- The frame of a trigger sprayer. It joins pump, outlet tube and inlet valve, and rests on the web of the hand.
- Datum: centre of its bottom face; x rearward, z up, in mm.
- Inlet valve case: a 20 mm plug from below, with a 20.5 mm step that is ultrasonically welded into the column, and a 7.09 mm stem, pressed in up to z 24.3. Its 4 mm ball must stop with its top at z 24.5. Its vent draws the bottle's air through the column.
- Pump cylinder: 12.8 mm outside, axis through (0, 35), rising rearward at 24°. Outlet tube: 7.2 mm, rising forward at 16°.
- Both plug in from the front on level spigots, 6.69 mm thick and 2.5 mm long, each with a 4 × 1.5 O-ring on a 4.2 mm nose. They enter at (-4.5, 34.1) and (-21.5, 42.9).
- Trigger: 11.1 mm hub on a 2.09 mm pin at (-37.3, 40); pin load 60 N. A 4 mm lug on the outlet tube sits on the same pin, which locks the tube in.
- A loose collar, eye 22.8 mm, fills z 0 to 1.2.
- Water at 4 bar. Mould slides run only square to one another.
- 100,000 a year.

Square slides decide this shape: everything hollow must open straight down, level to the front or straight to a side. The body is moulded in PP, parted left and right. One slide from below forms the column and the valve stem's socket. One from the front forms the trigger pocket, the cylinder's cradle, the arch over the outlet tube and both spigot sockets.

The sockets are 6.6 mm wide, which grips the spigots by 0.09 mm and squeezes the O-rings by about 20%. A 2.2 mm riser joins inlet and pump, and a 1.6 mm gallery leads from its top forward to the outlet. The riser stands 2 mm behind the centre, so the ball can rise against the roof without shutting it.

The body is 15.5 mm wide. Its cheeks are 2 mm thick at the pivot, where the pin presses with 60 / (2 × 2 × 2) = 7.5 MPa. A 27.8 mm foot sits above the collar. The spine is recessed to a 1.6 mm web, and the tail narrows toward the hand.

CAD program (FreeCAD, mm):

```python
"""Body."""

import FreeCAD as App
import Part
from FreeCAD import Vector
from math import acos, atan2, cos, pi, radians, sin, tan

DRAFT, CORE_DRAFT, WALL = 1, 0.6, 1.2
PLAY = 0.2
BODY_W = 15.5
TAIL_W, TAIL_FROM, WEB, EDGE_R = 11.5, 8, 1.6, 0.5
SPINE = (-37.1, 56.2), (-3.3, 46.2), (26.8, 26.5)
TAIL = (37.3, 26.8), (37.3, 24)
SADDLE = TAIL[1], (21, 21.7), (8.6, 14.3)
CHEEK = (-8, 17.6), (-14.4, 18), (-42.6, 37.2)
WINDOW = (10, 18.4), (17.5, 22.8), (24.8, 25.6), (10.7, 36.7), (5.4, 31)
RECESS = (-35.7, 54.1), (-38.4, 44.5), (-30.2, 49), (1.6, 40), (2, 41.4), (-16.9, 49.5)
SPIGOT_R, FOOT_R, FOOT_Z, FOOT_T = 11.2, 13.9, 1.9, 2.3
COLUMN_R, DOME_R, DOME_Z, DOME_H = 11.4, 11.1, 15, 21.5
PIVOT = Vector(-37.3, 0, 40)
POCKET_W, POCKET_ROOF = 12.6, ((-15, 43.2), (2, 38.6), (7.3, 38))
FORK_W, FORK_Z = 10.6, 35.6  # the cheeks are thicker for two pin diameters round the pivot
CRADLE_TOP, POCKET_END = -4, (4.9, 30)  # the cradle's rim from the cylinder's axis
PLUG_D = 20
SEAT_L = 2.9
SHEAR = 0.25
SOCKET_D, SOCKET_Z, SOCKET_ROOF = 7, 21, 24.5
RISER_D, RISER_X, GALLERY_Z = 2.2, 2, 40.8
CYLINDER_ANGLE, CYLINDER_Z, CYLINDER_D, MOUTH = 24, 35, 12.8, -24.3
MOUTH_RING_L = 1.6
PORT_D = 1.6
BARREL_ANGLE, NOZZLE_FACE = 16, Vector(-54.2, 0, 53)
BARREL_D = 7.2
CYLINDER_X, BARREL_X, SPIGOT_D, SPIGOT_L, BOSS_D, BOSS_L = -4.5, -21.5, 6.6, 2.5, 8.8, 7.2  # the sockets' mouths
NOSE_D = 4.2
GLAND_W = 2
PIN_HOLE = 2


def tilted(origin, normal):
    """A frame with its z along the normal and its x across the body."""
    across = Vector(0, 1, 0)
    return App.Placement(origin, App.Rotation(across, normal.cross(across), normal, "ZXY"))


CYLINDER = tilted(
    Vector(0, 0, CYLINDER_Z), Vector(cos(radians(CYLINDER_ANGLE)), 0, sin(radians(CYLINDER_ANGLE)))
)
BARREL = tilted(NOZZLE_FACE, Vector(cos(radians(BARREL_ANGLE)), 0, -sin(radians(BARREL_ANGLE))))


def lean(length):
    """What a drafted core loses in radius over a length."""
    return length * tan(radians(CORE_DRAFT))


def on_cylinder(along, above):
    """x and z of a point given along and above the cylinder's axis."""
    point = CYLINDER.multVec(Vector(0, above, along))
    return point.x, point.z


def height(axis, x):
    """How high the cylinder's or the barrel's axis lies at x."""
    direction = axis.Rotation.multVec(Vector(0, 0, 1))
    return axis.Base.z + (x - axis.Base.x) * direction.z / direction.x


def level(x, z):
    """A frame that looks rearward along x."""
    return App.Placement(Vector(x, 0, z), App.Rotation(Vector(1, 0, 1), 180))


def socket(axis, x):
    """The mouth of a level socket, which the slanted axis crosses at the spigot's shoulder."""
    return level(x, height(axis, x + SPIGOT_L))


def placed(plane, solid):
    """A solid moved into a frame."""
    solid.Placement = plane.multiply(solid.Placement)
    return solid


def polygon(points):
    """A flat face from its corners."""
    return Part.Face(Part.makePolygon([*points, points[0]]))


def slab(outline):
    """An outline of (x, z) corners, drawn out to both sides."""
    return polygon([Vector(x, -BODY_W, z) for x, z in outline]).extrude(Vector(0, 2 * BODY_W, 0))


def revolved(section):
    """A half section turned about z."""
    return section.revolve(Vector(0, 0, 0), Vector(0, 0, 1), 360)


def turned(*outline):
    """A solid of revolution from (radius, z) corners."""
    return revolved(polygon([Vector(r, 0, z) for r, z in outline]))


def rod(d, start, end):
    """A round bar along z."""
    return turned((0, start), (d / 2, start), (d / 2, end), (0, end))


def tapered(d, start, end):
    """A round bar along z that grows from d at its start by the draft of a core."""
    return turned((0, start), (d / 2, start), (d / 2 + lean(abs(end - start)), end), (0, end))


def inside(side, point):
    """How far a point lies inside one side of an outline, and the direction that leads further in."""
    start, end, centre = side
    chord = end - start
    normal = Vector(-chord.z, 0, chord.x).normalize()
    if centre is None:
        return (point - start).dot(normal), normal
    bend = 1 if (centre - start).dot(normal) > 0 else -1
    ray = centre - point
    depth = bend * ((start - centre).Length - ray.Length)
    return depth, ray.normalize() * bend


def rounded(corners, inset=0):
    """A counterclockwise outline in x and z with some corners rounded, moved inward by the inset.

    Each corner is given as (corner, radius), or (corner, radius, point on the arc) if an arc follows it.
    """
    count = len(corners)
    points = [Vector(corner[0][0], 0, corner[0][1]) for corner in corners]
    sides = []
    for i, corner in enumerate(corners):
        start, end, centre = points[i], points[(i + 1) % count], None
        if len(corner) == 3:
            centre = Part.Circle(start, Vector(corner[2][0], 0, corner[2][1]), end).Center
        sides.append((start, end, centre))

    rounds = []
    for i, corner in enumerate(corners):
        before, after, centre = sides[i - 1], sides[i], points[i]
        convex = inside(before, centre)[1].cross(inside(after, centre)[1]).y < 0
        # The centre lies equally far from both sides
        reach = (corner[1] if convex else -corner[1]) or inset
        for _ in range(8):
            (d1, n1), (d2, n2) = inside(before, centre), inside(after, centre)
            d1, d2 = reach - d1, reach - d2
            step = Vector(d1 * n2.z - d2 * n1.z, 0, d2 * n1.x - d1 * n2.x)
            centre = centre + step * (1 / (n1.x * n2.z - n1.z * n2.x))
        out = inset - reach
        rounds.append((centre + n1 * out, centre + (n1 + n2).normalize() * out, centre + n2 * out))

    edges = []
    for i, (start, middle, end) in enumerate(rounds):
        if corners[i][1]:
            edges.append(Part.Arc(start, middle, end).toShape())
        goal, centre = rounds[(i + 1) % count][0], sides[i][2]
        if centre is None:
            edges.append(Part.LineSegment(end, goal).toShape())
        else:
            ray = (end - centre) + (goal - centre)
            middle = centre + ray.normalize() * (end - centre).Length
            edges.append(Part.Arc(end, middle, goal).toShape())
    return Part.Wire(edges)


def drafted(corners, depth, angle=DRAFT):
    """An outline in x and z, drawn out toward -y with draft from the parting."""
    end = rounded(corners, depth * tan(radians(angle))).translated(Vector(0, -depth, 0))
    return Part.makeLoft([rounded(corners), end], True, True)


def domed(outline, dome_h, rise):
    """The half section of a column: its outline from the axis to DOME_Z, then an elliptic dome cut off flat."""
    ellipse = Part.Ellipse(
        Vector(0, 0, DOME_Z + dome_h), Vector(outline[-1][0], 0, DOME_Z), Vector(0, 0, DOME_Z)
    )
    cut_off = acos(rise / dome_h)
    corners = [ellipse.value(cut_off), Vector(0, 0, DOME_Z + rise), *(Vector(r, 0, z) for r, z in outline)]
    return Part.Face(Part.Wire([*Part.makePolygon(corners).Edges, ellipse.toShape(cut_off, pi / 2)]))


def space_above(origin, normal):
    """All that lies above a tilted plane."""
    return placed(tilted(origin, normal), Part.makeBox(300, 300, 300, Vector(-150, -150, 0)))


def channel(width, x_floor, x_open):
    """A slab between two upright faces that spread from x_floor to x_open, for the draft of a slide."""
    flare = lean(abs(x_open - x_floor))
    return polygon([
        Vector(x_floor, -width / 2, -100),
        Vector(x_open, -width / 2 - flare, -100),
        Vector(x_open, width / 2 + flare, -100),
        Vector(x_floor, width / 2, -100),
    ]).extrude(Vector(0, 0, 200))


def column_room():
    """The hollow of the column, open to the air through the pocket, with the valve socket and the riser above it."""
    outline = [(0, 0), (PLUG_D / 2 + SHEAR, 0), (PLUG_D / 2, SHEAR), (PLUG_D / 2, SEAT_L), (DOME_R - WALL - 0.1, DOME_Z)]
    up = CYLINDER.Rotation.multVec(Vector(0, 1, 0))
    return (
        revolved(domed(outline, DOME_H - WALL, CYLINDER_Z - DOME_Z - 5))
        .cut(space_above(CYLINDER.multVec(Vector(0, CRADLE_TOP + 0.3, 0)), up))
        .cut(tapered(SOCKET_D + 2 * WALL, SOCKET_Z, CYLINDER_Z))
        .fuse(rod(SOCKET_D, DOME_Z, SOCKET_ROOF))
        .fuse(tapered(RISER_D, GALLERY_Z + RISER_D / 2 + 0.1, SOCKET_Z).translated(Vector(RISER_X, 0, 0)))
    )


def tunnel(wall=0, front=-50):
    """The arch over the barrel, open below."""
    sections = []
    for x in (front, BARREL_X + wall):
        r = BARREL_D / 2 + PLAY + wall + lean(BARREL_X - x)
        low, high = PIVOT.z, height(BARREL, x)
        a, b, c, d = Vector(x, -r, low), Vector(x, -r, high), Vector(x, r, high), Vector(x, r, low)
        sections.append(Part.Wire([
            Part.LineSegment(a, b).toShape(),
            Part.Arc(b, Vector(x, 0, high + r), c).toShape(),
            Part.LineSegment(c, d).toShape(),
            Part.Arc(d, Vector(x, 0, low - r), a).toShape(),
        ]))
    return Part.makeLoft(sections, True)


def water_ways(barrel_boss_l):
    """The walls round both sockets, the riser and the gallery."""
    x, rear = CYLINDER_X, 10
    front, middle = RISER_X - RISER_D / 2 - WALL - 0.2, height(CYLINDER, x)
    return (
        slab([(front, SOCKET_Z), (rear, SOCKET_Z), (rear, GALLERY_Z), (x, GALLERY_Z), (x, middle), (front, middle)])
        .common(channel(RISER_D + 2 * WALL, x, rear))
        .fuse(placed(socket(CYLINDER, x), tapered(BOSS_D, 0, rear - x)))
        .fuse(placed(socket(BARREL, BARREL_X), tapered(BOSS_D, 0, barrel_boss_l)))
        .fuse(placed(level(0, GALLERY_Z), rod(RISER_D + 2, BARREL_X + BOSS_L - WALL, rear)))
    )


def socket_bore(depth):
    """With a lead-in for the O-ring, a floor that keeps it on its nose, and a throat for the water."""
    r, floor = SPIGOT_D / 2, SPIGOT_L + GLAND_W + PLAY / 2
    return turned((0, 0), (r + 0.35, 0), (r, 0.7), (r, floor), (NOSE_D / 2, floor), (NOSE_D / 2, depth), (0, depth))


def front_room(front=-50):
    """All that opens to the front: trigger pocket, cylinder cradle, barrel tunnel, sockets and gallery."""
    roof, rear = POCKET_ROOF[0], POCKET_ROOF[2][0]
    low = on_cylinder(MOUTH, -CYLINDER_D)
    wide = channel(POCKET_W, rear, front).cut(space_above(Vector(PIVOT.x, 0, FORK_Z), Vector(lean(1), 0, 1)))
    cradle_end = MOUTH + MOUTH_RING_L + PLAY
    bed = Part.makeCylinder((CYLINDER_D + PLAY / 2) / 2, rear - MOUTH, Vector(0, 0, cradle_end))
    cradle = Part.makeBox(
        BODY_W, CYLINDER_D, rear - MOUTH, Vector(-BODY_W / 2, CRADLE_TOP - CYLINDER_D, cradle_end)
    ).cut(bed)
    return (
        slab([(front, roof[1] + lean(roof[0] - front)), *POCKET_ROOF, POCKET_END, low, (front, low[1])])
        .common(channel(FORK_W, rear, front).fuse(wide))
        .cut(placed(CYLINDER, cradle))
        .cut(water_ways(rear - BARREL_X))
        .fuse(tunnel())
        .fuse(placed(socket(CYLINDER, CYLINDER_X), socket_bore(RISER_X - CYLINDER_X)))
        .fuse(placed(socket(BARREL, BARREL_X), socket_bore(BOSS_L - WALL)))
        .fuse(placed(level(0, GALLERY_Z), tapered(PORT_D, RISER_X, BARREL_X)))
    )


def body_half():
    """Cheek, spine and tail on one side of the parting."""
    side = [
        (SPINE[2], 4, SPINE[1]),
        (SPINE[0], 0.8),
        (CHEEK[2], 3.5),
        (CHEEK[1], 5),
        (CHEEK[0], 0),  # the cheek's lower edge meets the edge from the saddle in a sharp corner
        (SADDLE[2], 0.8, SADDLE[1]),
        (TAIL[1], 1.1),
        (TAIL[0], 1.1),
    ]
    window = [(WINDOW[0], 0.5, WINDOW[1]), (WINDOW[2], 0.3), (WINDOW[3], 2.2), (WINDOW[4], 6)]
    recess = [*((corner, 0.6) for corner in RECESS[:4]), (RECESS[4], 0.6, RECESS[5])]

    # The plan narrows toward the tail along an arc that starts tangent to the flank
    run, rise = 40 - TAIL_FROM, (BODY_W - TAIL_W) / 2
    arc_r, half_angle = (run**2 + rise**2) / (2 * rise), atan2(rise, run)
    corners = [
        Vector(40, -TAIL_W / 2, -60),
        Vector(40, 1, -60),
        Vector(-50, 1, -60),
        Vector(-50, -BODY_W / 2, -60),
        Vector(TAIL_FROM, -BODY_W / 2, -60),
    ]
    middle = Vector(TAIL_FROM + arc_r * sin(half_angle), -BODY_W / 2 + arc_r * (1 - cos(half_angle)), -60)
    flank = Part.Arc(corners[-1], middle, corners[0]).toShape()
    plan = Part.Face(Part.Wire([*Part.makePolygon(corners).Edges, flank])).extrude(Vector(0, 0, 120))

    solid = drafted(side, BODY_W).common(plan)
    edges = [
        edge
        for edge in solid.Edges
        if max(v.Y for v in edge.Vertexes) < -1 and abs(edge.CenterOfMass.x - TAIL_FROM) > 1e-4
    ]
    return (
        solid.makeFillet(EDGE_R, edges)
        .cut(drafted(window, BODY_W, -DRAFT))
        .cut(
            drafted(recess, BODY_W, -DRAFT)
            .translated(Vector(0, -WEB / 2, 0))
            .cut(tunnel(1))
            .cut(water_ways(BOSS_L))
        )
    )


top = FOOT_Z + FOOT_T
half = body_half()

# Domed column on its foot
foot = rounded([
    ((0, 0), 0),
    ((SPIGOT_R, 0), 0),
    ((SPIGOT_R, FOOT_Z - 0.1), 0),
    ((FOOT_R, FOOT_Z), 0.7),
    ((FOOT_R, top), 0.7),
    ((COLUMN_R, top + 0.2), 0),
    ((0, top + 0.2), 0),
])
section = domed([(0, top + 0.2), (COLUMN_R, top + 0.2), (DOME_R, DOME_Z)], DOME_H, DOME_H - 2)
column = revolved(Part.Face(foot)).fuse(revolved(section))

body = (
    half.fuse(half.mirror(Vector(0, 0, 0), Vector(0, 1, 0)))
    .fuse(column)
    .cut(front_room())
    .cut(column_room())
    .cut(Part.makeCylinder(PIN_HOLE / 2, 2 * BODY_W, PIVOT - Vector(0, BODY_W, 0), Vector(0, 1, 0)))
    .removeSplitter()
)

result = body
Part.show(result)
```
